- Guides a 25 mm quill that slides 15 mm in a grinder tailstock. 150 a year.
- Datum: quill axis at the left end; x to the right, y to the rear, z up.
- It rests on a base at z −40 and, over a 0.76 mm shim, against an upright at y 29.26. Two M12 screws at x 19 and 106, z −24.5, pull it back; a 16 mm dowel at x 62.5, z −24.5 locates it.
- A lever nose, 6 mm thick, enters from the rear at z 0 and sweeps x 52 to 78.
- Left end: a cap on two M5 screws at (y, z) −15.5, 15 and 15.5, −15.
- Right end: a bracket that carries on the bore. M5 screws at −16.5, −14.5; 11.5, −19; 22.5, −19. 6 mm dowels at −2, −29 and 21, −29.
- Load: 150 N across, at x 252.
- Greased from above.
- Room: 140 mm long, to y −25 and z 25.

What counts is a straight bore that lasts, parallel to the sole. Iron slides well under grease, and the shape is a plain block, so I mill it from continuous-cast bar: 125 × 50 × 60 mm. The bore runs the full length, which gives the quill a long guide against the overhung load.

The wall is 7.5 mm above the bore, but only 4 mm between bore and dowel hole. All cross holes therefore come first. The bore is honed last, together with the bracket, and the sole is ground from it.

The M12 heads sink into 20 mm counterbores, 13 mm deep, so the front stays flat. The dowel hole is 0.03 mm over size, for a slip fit. A window of 34 × 10 mm from the rear into the bore gives the lever nose at least 3 mm beyond each end of its sweep. Two M8 × 1 holes at x 19 and 106 take grease nipples.

CAD program (OpenSCAD, mm):

```openscad
// Housing.

$fn = 96;
eps = 0.01;

// [thread size, value]
PITCH = [[4, 0.7], [5, 0.8], [6, 1], [8, 1.25], [10, 1.5], [12, 1.75]];
CORE = [[4, 3.3], [5, 4.2], [6, 5], [8, 6.8], [10, 8.5], [12, 10.2]];
CLEAR = [[4, 4.5], [5, 5.5], [6, 6.6], [8, 9], [10, 11], [12, 13.5]];
HOUSING_L = 125;
HOUSING_W = 50;
HOUSING_H = 60;
HOUSING_CHAMFER = 0.8;
AXIS_Y = 21.5;
TOP = 20;
FRONT = -AXIS_Y;
REAR = HOUSING_W - AXIS_Y;
BOTTOM = TOP - HOUSING_H;
MIDDLE = HOUSING_L / 2;
BORE = 25;
BOLT_XS = [MIDDLE - 43.5, MIDDLE + 43.5];
BOLT_Z = -24.5;
BOLT_SINK = [20, 13];
DOWEL_D = 16;
DOWEL_EYE = DOWEL_D + 0.03;
NIPPLE_D = 8;
PORT_L = 34;  // window for the rocker's nose
PORT_H = 10;
PORT_X = 65;
CAP_SCREWS = [for (s = [-1, 1]) [s * 15.5, -s * 15]];
CAP_TAP = [5, 11];
BRACKET_SCREWS = [[-16.5, -14.5], [11.5, -19], [22.5, -19]];
BRACKET_TAP = [5, 9.5];
BRACKET_PINS = [[-2, -29], [21, -29]];
BRACKET_PIN = [6, 9];

// Rotations that turn +z to the way a face looks
LEFT = [0, -90, 0];
RIGHT = [0, 90, 0];
FORWARD = [90, 0, 0];
UP = [0, 0, 0];

// Stepped holes, each step [diameter, depth], into the face that looks along `face`.
module holes(places, face, steps)
    for (place = places)
        translate(place) rotate(face)
            for (step = steps)
                translate([0, 0, -step[1]])
                    cylinder(d = step[0], h = step[1] + eps);

// The steps of a blind thread: the core hole runs on for two pitches.
function tapped(tap) = [
    tap,
    [lookup(tap[0], CORE), tap[1] + 2 * lookup(tap[0], PITCH)]
];

// A rectangle from corner to corner.
module span(u0, v0, u1, v1)
    translate([u0, v0]) square([u1 - u0, v1 - v0]);

module section()
    hull() {
        span(FRONT + HOUSING_CHAMFER, BOTTOM, REAR - HOUSING_CHAMFER, TOP);
        span(FRONT, BOTTOM + HOUSING_CHAMFER, REAR, TOP - HOUSING_CHAMFER);
    }

module slot(length, height)
    hull()
        for (s = [-1, 1])
            translate([s * (length - height) / 2, 0]) circle(d = height);

module housing()
    difference() {
        rotate([90, 0, 90]) linear_extrude(HOUSING_L) section();

        holes([[HOUSING_L, 0, 0]], RIGHT, [[BORE, HOUSING_L + eps]]);
        holes([for (x = BOLT_XS) [x, FRONT, BOLT_Z]], FORWARD,
              [BOLT_SINK, [lookup(12, CLEAR), HOUSING_W + eps]]);
        holes([[MIDDLE, FRONT, BOLT_Z]], FORWARD, [[DOWEL_EYE, HOUSING_W + eps]]);
        holes([for (x = BOLT_XS) [x, 0, TOP]], UP, [[NIPPLE_D, TOP]]);
        holes([for (at = CAP_SCREWS) [0, at[0], at[1]]], LEFT, tapped(CAP_TAP));
        holes([for (at = BRACKET_SCREWS) [HOUSING_L, at[0], at[1]]], RIGHT,
              tapped(BRACKET_TAP));
        holes([for (at = BRACKET_PINS) [HOUSING_L, at[0], at[1]]], RIGHT,
              [BRACKET_PIN]);

        translate([PORT_X, REAR + eps, 0]) rotate([90, 0, 0])
            linear_extrude(REAR + eps) slot(PORT_L, PORT_H);
    }

housing();
```
